- Magnetic core for two scanning coils beside an electron beam; one sits on the inner face of each of two magnet poles.
- Each coil: 190 turns of 0.335 mm wire, about 0.36 over its insulation, wound dry straight on this part. Up to 0.6 A.
- Datum: the pole's inner face. The pole is 6.5 mm thick and can be reached from outside.
- A tube-shaped can, 22 mm outside, 20 inside, 14.8 long, slides over the finished coils from the pole's end. This part must keep it on and close its front.
- The coils' leads leave through the can's side, 7.5 mm from the pole.
- The beam passes in front: stay within 18 mm of the pole.
- Ultra-high vacuum, 230 °C bakes, metal vapour.
- Yearly need: 80.

The part is both magnet core and bobbin, so I turn it in one piece as a spool. 430 stainless is magnetic, doesn't rust and needs no plating in the vacuum.

Sixteen turns a layer fill 6 mm, and twelve layers build up 4.3 mm. Two coils therefore need a 12 mm neck. On a 9 mm neck the winding ends near 17.6 mm; the 19.8 mm cheeks stand above it and still slip into the can. The coils meet 7.5 mm from the pole, level with the lead hole.

Beyond the front cheek a 22 mm lip stops the can and closes it against vapour. It starts at 15 mm, which leaves the can 0.2 mm of play against the pole. The total length is 16.

An M4 thread in the pole's end takes one screw from outside, with 2.5 mm of wall round it. The hole is blind, so the screw must be a vented one: a plain screw would trap air and leak it slowly into the vacuum. Tumbling rounds the edges under the wire.

The model, in OpenSCAD:

```openscad
// Sweep core.

$fn = 96;

PITCH = 0.7;  // M4
CORE_D = 9;
CORE_L = 16;
CHEEK_D = 19.8;
CHEEK_T = 1.5;
COIL_L = 6;
CAN_D = 22;
CAN_L = 14.8;
CAN_PLAY = 0.2;
SCREW_D = 4;
SCREW_L = 11;  // depth of the thread
eps = 0.01;

CHEEKS = [CHEEK_T, CHEEK_T + 2 * COIL_L];
CORE_OUT = [
    [CHEEK_D / 2, CAN_L + CAN_PLAY],
    [CAN_D / 2, CAN_L + CAN_PLAY],
    [CAN_D / 2, CORE_L]
];  // the lip shuts the can in
CORE = concat(
    [
        [0, 0],
        [CHEEK_D / 2, 0],
        [CHEEK_D / 2, CHEEKS[0]],
        [CORE_D / 2, CHEEKS[0]],
        [CORE_D / 2, CHEEKS[1]],
        [CHEEK_D / 2, CHEEKS[1]]
    ],
    CORE_OUT,
    [[0, CORE_L]]
);

// A blind tapped hole, up from the origin; the tap drill goes two pitches deeper than the thread.
module tapped_hole(d, depth, pitch) {
    translate([0, 0, -eps]) {
        cylinder(d = d, h = depth + eps);
        cylinder(d = d - pitch, h = depth + 2 * pitch + eps);
    }
}

difference() {
    rotate_extrude() polygon(CORE);
    tapped_hole(SCREW_D, SCREW_L, PITCH);
}
```
